This part ties the carriage of a linear module to two guide blocks on the beam's side, and gives customers a second load face, 32 mm out from the carriage's side, with M5 threads at 55 mm pitch in rows 29 and 69 mm below the carriage's top. From that side and top, the blocks' tops lie 21.5 mm out, centred 57.5 down and 83 mm either side of the middle; they are 34 mm high with M4 threads on a 26 mm square and grease ports 60.5 mm from the middle. The carriage, 24 mm thick and 240 long, has M5 threads 15.5 down at 40 and 80 mm either way, with a dowel between; the plate must shift slightly up and down on it before tightening. Each block is pushed or pulled with up to 1.5 kN, and the pair carries 1.1 kN vertically. Greasing is done with the tool on; 600 a year.

An L-shaped section that is constant over 240 mm is an extrusion, here 6063-T6. Both seats, on the carriage and on the blocks, are milled in one set-up, so they stay parallel; the load face follows in a second.

The leg over the blocks is 10.5 mm thick, which the two faces fix. The M4 heads are sunk 5.5 mm into it, below the load face. A shoulder 40.5 mm down sets both blocks in line. Above it the plate stands 6.5 mm off the carriage's side plane, and its top slopes back to 11 mm thick.

The M5 screws sit deep in the plate, with 8 mm under their heads. Their 5.5 mm holes and a dowel slot that runs upright allow 0.25 mm of setting either way, while the dowel fixes the plate lengthwise. The plate's top edge lies 1 mm below the carriage's top, and still 0.75 mm below it when the plate is set fully upward. An edge level with the carriage's top would then stand up to 0.25 mm proud and tilt any tool that reaches over it.

Two oilers go into the lower edge, out of any tool's way, and drilled holes lead to the blocks' ports, sealed by O-rings.

The model, in CadQuery:

```python
"""Side plate.

The sizes named Y and Z count from the beam's middle and underside, where the carriage's side is at -40 and its top at 106.
The model's own origin is the middle of the carriage's top edge, just above the plate's own, with z up and the load face toward -y.
"""

import math
import cadquery as cq

TAP_DRILL = {3: 2.5, 4: 3.3, 5: 4.2, 6: 5.0}
CLEARANCE = {3: 3.4, 4: 4.5, 5: 5.5, 6: 6.4}
COUNTERBORE = {3: 6.5, 4: 7.5, 5: 9.5, 6: 11}
CHIP_ROOM = 2.5  # a blind hole is drilled this much deeper than its thread
DOWEL_D = 5
DOWEL_SLIP = DOWEL_D + 0.02
DOWEL_HOLE, DOWEL_LEAD, DOWEL_FLOAT = 7.5, 0.3, 1  # a slot is this much longer than wide
SIDE_SEAT_Y, SIDE_RAIL_Z = -37.5, 48.5
GUIDE_H = 24
GUIDE_W = 34
GUIDE_HOLES = 26
SIDE_GUIDE_X = 83  # the blocks lie this far to each side of the carriage's middle
GUIDE_PORT = 22.5  # grease port in the top of each end cap
SIDE_GUIDE_SCREWS = [(s * SIDE_GUIDE_X + u * GUIDE_HOLES / 2, v * GUIDE_HOLES / 2) for s in (-1, 1) for u in (-1, 1) for v in (-1, 1)]
CARRIAGE_L, CARRIAGE_W, CARRIAGE_Z, TOP_Z = 240, 80, 82, 106
SIDE_SCREW_XS, SIDE_SCREW_Z = (-80, -40, 40, 80), 90.5
SIDE_SEAT = 8
PLATE_Y, PLATE_Z, PLATE_TOP_Y, PLATE_KNEE_Z = -72, 28, -51, 84
PLATE_TOP_Z = TOP_Z - 1  # stays below the carriage's top when the plate is set upward
PLATE_STEP_Y, PLATE_LIP_Y, PLATE_LIP_Z = -46.5, -58.5, 31
PLATE_SEAT_Y = SIDE_SEAT_Y - GUIDE_H
PLATE_SHOULDER_Z = SIDE_RAIL_Z + GUIDE_W / 2
PLATE_HOLE_XS, PLATE_HOLE_ZS, PLATE_THREAD, PLATE_SINK = (-110, -55, 0, 55, 110), (37, 77), 10, 5.5
SIDE_GREASE_XS = (GUIDE_PORT - SIDE_GUIDE_X, SIDE_GUIDE_X - GUIDE_PORT)
GREASE_D = 2.5
OILER_D = 5
OILER_HOLE = 4.5
OILER_Y = (PLATE_Y + PLATE_SEAT_Y) / 2  # under the side plate, for an angled nozzle
ORING_SEAT_D = 5.8
ORING_SEAT = 1.15


def pointed(mouths, d, depth):
    """A hole that ends in the point of a 140 degree drill."""
    point = d / 2 * math.tan(math.radians(20))
    drill = (
        cq.Workplane("XZ")
        .polyline([(0, 0), (d / 2, 0), (d / 2, -depth), (0, -depth - point)])
        .close()
        .revolve(360, (0, 0), (0, 1))
        .val()
    )
    return mouths.cutEach(lambda loc: drill.moved(loc), True)


def side_plate_section():
    """The extrusion, across y and z, from the carriage's top edge."""
    inner = -CARRIAGE_W / 2
    corners = [(inner, PLATE_TOP_Z), (PLATE_TOP_Y, PLATE_TOP_Z), (PLATE_Y, PLATE_KNEE_Z), (PLATE_Y, PLATE_Z), (PLATE_LIP_Y, PLATE_Z),
               (PLATE_LIP_Y, PLATE_LIP_Z), (PLATE_SEAT_Y, PLATE_LIP_Z), (PLATE_SEAT_Y, PLATE_SHOULDER_Z),
               (PLATE_STEP_Y, PLATE_SHOULDER_Z), (PLATE_STEP_Y, CARRIAGE_Z), (inner, CARRIAGE_Z)]
    return cq.Workplane("YZ").polyline([(y - inner, z - TOP_Z) for y, z in corners]).close()


face, seat = PLATE_Y + CARRIAGE_W / 2, PLATE_SEAT_Y + CARRIAGE_W / 2
plate = (
    side_plate_section()
    .extrude(CARRIAGE_L / 2, both=True)
    .edges(cq.selectors.NearestToPointSelector((0, PLATE_LIP_Y + CARRIAGE_W / 2, PLATE_Z - TOP_Z)))
    .fillet(1.5)
)

# load face
plate = (
    plate.copyWorkplane(cq.Workplane("XZ", origin=(0, face, 0)))
    .pushPoints([(x, SIDE_SCREW_Z - TOP_Z) for x in SIDE_SCREW_XS])
    .cboreHole(CLEARANCE[5], COUNTERBORE[5], -face - SIDE_SEAT, -face)
    .pushPoints([(x, SIDE_RAIL_Z + v - TOP_Z) for x, v in SIDE_GUIDE_SCREWS])
    .cboreHole(CLEARANCE[4], COUNTERBORE[4], PLATE_SINK, seat - face)
    .pushPoints([(x, PLATE_HOLE_ZS[0] - TOP_Z) for x in PLATE_HOLE_XS])
    .hole(5, seat - face)
    .pushPoints([(x, PLATE_HOLE_ZS[1] - TOP_Z) for x in PLATE_HOLE_XS])
    .cboreHole(TAP_DRILL[5], 5, PLATE_THREAD, PLATE_THREAD + CHIP_ROOM)
)

# the slot holds a dowel sideways, and leaves it free along z
lead = cq.Solid.makeCone(DOWEL_SLIP / 2 + DOWEL_LEAD, DOWEL_SLIP / 2, DOWEL_LEAD, dir=cq.Vector(0, 0, -1))
plate = (
    plate.copyWorkplane(cq.Workplane("ZX", origin=(0, 0, SIDE_SCREW_Z - TOP_Z)))
    .slot2D(DOWEL_FLOAT + DOWEL_SLIP, DOWEL_SLIP)
    .cutBlind(-DOWEL_HOLE)
    .pushPoints([(-DOWEL_FLOAT / 2, 0), (DOWEL_FLOAT / 2, 0)])
    .cutEach(lambda loc: lead.moved(loc), True)
)

# grease ways, from the guide's seat and from below
grease_points = [(0, x) for x in SIDE_GREASE_XS]
plate = (
    plate.copyWorkplane(cq.Workplane("ZX", origin=(0, seat, SIDE_RAIL_Z - TOP_Z)))
    .pushPoints(grease_points)
    .hole(ORING_SEAT_D, ORING_SEAT)
)
plate = pointed(plate.pushPoints(grease_points), GREASE_D, PLATE_SEAT_Y - OILER_Y + 2)
plate = (
    plate.copyWorkplane(cq.Workplane("YX", origin=(0, OILER_Y + CARRIAGE_W / 2, PLATE_Z - TOP_Z)))
    .pushPoints(grease_points)
    .cskHole(OILER_D, OILER_D + 2 * DOWEL_LEAD, 90, OILER_HOLE)
)
plate = pointed(plate.pushPoints(grease_points), round(OILER_D - 0.2, 1), OILER_HOLE + 1)
plate = pointed(plate.pushPoints(grease_points), GREASE_D, SIDE_RAIL_Z - PLATE_Z + 2)

result = plate
```
